In a rover's leg, an upright shaft takes the drive from a spur idler down to a bevel pinion. Heights are from the upper face of the lower bearing.

- Lower bearing: 626 (6 × 19 × 6), from -6 to 0. It alone locates the shaft along its axis.
- Upper bearing: 695 (5 × 13 × 4), from 9.5 to 13.5, free to float; its seat ends at 13.8.
- Idler: 64 teeth, module 0.5, 20°, profile shift -0.4, face from 3 to 9, axis 31 mm away. This shaft needs 60 teeth.
- A plate from 0 to 2.5 has a 14 mm hole round the shaft. The gear's pocket is 32.9 across and ends at 9.5.
- Bevel pinion: bore 6, hub from -14 to -8, M4 set screw at -11, teeth centred at -18. Shims fill the gap to the bearing. Nothing may reach below -28.
- Peak: 1.25 N·m, with 250 N on the bevel teeth. Vacuum, no oil. Twelve a year.

Gear and shaft are one piece of 42CrMo4, so the spur needs no key in its 6 mm face. It is turned, hobbed, hardened on the teeth and ground on the journals, then phosphated to hold a dry lubricant film.

The idler's shift of -0.4 is balanced by +0.4 here, which keeps the centres at 31. The tips come to 31.4 and clear the pocket by 0.75.

Below the gear, an 8 mm shoulder 3 long passes the plate and stands on the 626's inner ring. The bevel teeth pull 15 mm below that bearing's middle: 250 × 15 = 3,750 N·mm, or 177 MPa in the 6 mm section, modest for this steel. The lower end is 5.98, so the bevel pinion slides on, and has a flat 0.5 deep for its set screw.

On top, a 6.5 shoulder keeps the 695 half a millimetre off the gear. The 5 mm journal ends at 13.3, short of the seat's floor, so the bearing can float.

CAD program (CadQuery, mm):

```python
"""Pinion shaft. z = 0 is its lower end, 20.5 below the upper face of the lower bearing."""

from math import acos, cos, degrees, pi, radians, sin, tan
import cadquery as cq

BEARINGS = {626: (6, 19, 6)}
LEAD_IN = 0.3
SHARP = 0
FLAT = 0.5
SLIP = 0.02
PRESSURE_ANGLE = 20
BACKLASH = 0.08
SPUR_MODULE, SPUR_W, SPURS = 0.5, 6, dict(pinion=(60, 0.4))  # teeth, shift
SPUR_TIPS = {name: round(SPUR_MODULE * (teeth + 2 + 2 * shift), 1) for name, (teeth, shift) in SPURS.items()}
PINION_SEAT = BEARINGS[626][2]
PINION_SHAFT = [(6 - SLIP, 14.5), (6, PINION_SEAT), (8, 3), (SPUR_TIPS["pinion"], SPUR_W, SHARP), (6.5, 0.5), (5, 3.8)]


def length(steps):
    return sum(step[1] for step in steps)


def polar(r, angle):
    return r * cos(radians(angle)), r * sin(radians(angle))


def contour(steps):
    """(radius, z) along a stepped shaft, with a lead-in on each outer edge."""
    points, z = [], 0
    for k, (d, long, *given) in enumerate(steps):
        r, edges = d / 2, []
        for other in (k - 1, k + 1):
            drop = (d - steps[other][0]) / 2 if 0 <= other < len(steps) else r
            edges.append(given[0] if given else LEAD_IN * (drop >= 0.9 and long >= 1))
        points += [(r - edges[0], z), (r, z + edges[0])] if edges[0] else [(r, z)]
        z += long
        points += [(r, z - edges[1]), (r - edges[1], z)] if edges[1] else [(r, z)]
    return points


def turned(steps):
    section = [(0, 0), *contour(steps), (0, length(steps))]
    return cq.Workplane("XZ").polyline(section).close().revolve(360, (0, 0), (0, 1))


def flat(d, z0, z1):
    """The flat for a set screw, toward +x."""
    return cq.Workplane("XY").box(d, d, z1 - z0, centered=(True, True, False)).translate((d - FLAT, 0, z0))


def involute(base, r):
    angle = acos(min(base / r, 1))
    return tan(angle) - angle


def tooth_gaps(teeth, shift, module, z, width):
    """The gaps between involute teeth; one tooth points along +x."""
    pitch, slope = module * teeth / 2, tan(radians(PRESSURE_ANGLE))
    base = pitch * cos(radians(PRESSURE_ANGLE))

    def half(r):
        return degrees(pi / teeth / 2 + module * (BACKLASH / 2 - shift * slope) / pitch + involute(base, r) - involute(base, pitch))

    root, form, middle, tip = (pitch + (shift + height) * module for height in (-1.25, -1, 0.1, 1.2))
    gap = (
        cq.Workplane("XY", origin=(0, 0, z))
        .moveTo(root, 0)
        .lineTo(*polar(root, 0.7 * half(form)))
        .lineTo(*polar(form, half(form)))
        .threePointArc(polar(middle, half(middle)), polar(tip, half(tip)))
        .lineTo(tip + module, 0)
        .lineTo(*polar(tip, -half(tip)))
        .threePointArc(polar(middle, -half(middle)), polar(form, -half(form)))
        .lineTo(*polar(root, -0.7 * half(form)))
        .close()
        .extrude(width)
        .val()
    )
    return cq.Workplane("XY").polarArray(0, 180 / teeth, 360, teeth).eachpoint(lambda loc: gap.moved(loc))


PINION_FLAT = (0, 12)

result = (
    turned(PINION_SHAFT)
    .cut(tooth_gaps(*SPURS["pinion"], SPUR_MODULE, length(PINION_SHAFT[:3]), SPUR_W))
    .cut(flat(PINION_SHAFT[0][0], *PINION_FLAT))
)
```
